Please draw the sheet for a stepper motor's rotor. The rotor has two halves, each 6.5 mm long, built from twelve of these and one end sheet; that is 24 a motor and 720,000 a year. Each half should reach the assembly bench in one piece.

Everything is centred on the shaft. The stator's bore is 35 mm, and the air gap should be 0.08 mm. Its teeth repeat every 7.2 degrees, with grooves 1.3 mm wide, and one full step is 1.8 degrees in two phases. The shaft's seat is ground to 13.03 mm and passes on 0.59 N m at up to 480 rpm. A ring magnet, 32 mm outside and 15.2 mm inside, is glued between the halves. The assembly press must be able to turn one half against the other by exactly half a tooth.

Thirteen sheets in 6.5 mm are 0.5 mm each. They are stamped from M400-50A in a progressive die that interlocks them.

The stator's pitch of 7.2 degrees gives 50 teeth. On a rotor of 34.84 mm they are 0.89 mm wide, between round-bottomed grooves 1.3 mm wide, like the stator's, and 1.1 mm deep. A gap of 0.08 mm is finer than a stack of blanked edges can hold, so the teeth are ground after stacking.

The bore is honed to 13 mm, which makes the press on the shaft 0.03 mm tight. At a radius of 6.5 mm the torque is only 91 N, shared by all the sheets that grip.

The die blanks the teeth to 34.94 mm and the bore to 12.9 mm, which leaves 0.05 mm a side to grind and hone. On a sheet blanked at the finished sizes, the same cuts would open the air gap to 0.13 mm and leave the bore 0.07 mm loose on the shaft. The bottoms of the grooves are blanked where they stay, so the grooves are 1.15 mm deep before grinding and 1.1 mm after it. The end sheet is ground and honed in the same stack, so its designer is asked to blank it to the same 34.94 mm and 12.9 mm.

Two 3 mm holes at radius 11 mm take the press's pins, which set the half tooth of 3.6 degrees. Four half-sheared pegs, 1.6 mm across and 0.25 mm high, sit at radius 12 mm between those holes. They are 0.02 mm larger than their pits, so each half holds together before it reaches the shaft.

CAD program (CadQuery, mm):

```python
"""Rotor lamination."""

import math
import cadquery as cq

SHEET_T = 0.5
BORE_D = 35
GROOVE_W = 1.3  # between two teeth, which are 0.41 of the pitch wide
LOCK_D = 1.6  # half-sheared pegs that interlock the sheets
LOCK_H = 0.25
LOCK_GRIP = 0.02
ROTOR_TEETH = 50
TOOTH_STEP = 360 / ROTOR_TEETH
AIR_GAP = 0.08  # all fits and run-outs at their limits take 0.07 of it
ROTOR_D = BORE_D - 2 * AIR_GAP
ROTOR_GROOVE_DEPTH = 1.1
ROTOR_BORE = 13  # honed
ROTOR_STOCK = 0.05  # blanked on each side of the teeth and the bore, which are ground and honed after stacking
ROTOR_LOCKS = 4
ROTOR_LOCK_R = 12
JIG_HOLE_D = 3  # the press's pins clock each half by these
JIG_HOLE_R = 11


def polar(radius, angle):
    return radius * math.cos(math.radians(angle)), radius * math.sin(math.radians(angle))


ROTOR_LOCK_PLACES = [polar(ROTOR_LOCK_R, 360 / ROTOR_LOCKS * (k + 0.5)) for k in range(ROTOR_LOCKS)]
JIG_PLACES = [(JIG_HOLE_R, 0), (-JIG_HOLE_R, 0)]

grooves = (
    cq.Workplane("XY")
    .polarArray(ROTOR_D / 2 + GROOVE_W - ROTOR_GROOVE_DEPTH, TOOTH_STEP / 2, 360, ROTOR_TEETH)
    .slot2D(2 * GROOVE_W, GROOVE_W)
    .extrude(SHEET_T)
)

sheet = (
    cq.Workplane("XY")
    .circle(ROTOR_D / 2 + ROTOR_STOCK)
    .circle(ROTOR_BORE / 2 - ROTOR_STOCK)
    .pushPoints(JIG_PLACES)
    .circle(JIG_HOLE_D / 2)
    .extrude(SHEET_T)
    .cut(grooves)
)

sockets = cq.Workplane("XY").pushPoints(ROTOR_LOCK_PLACES).circle(LOCK_D / 2).extrude(LOCK_H)
pegs = (
    cq.Workplane("XY", origin=(0, 0, SHEET_T))
    .pushPoints(ROTOR_LOCK_PLACES)
    .circle((LOCK_D + LOCK_GRIP) / 2)
    .extrude(LOCK_H)
)

result = sheet.cut(sockets).union(pegs)
```
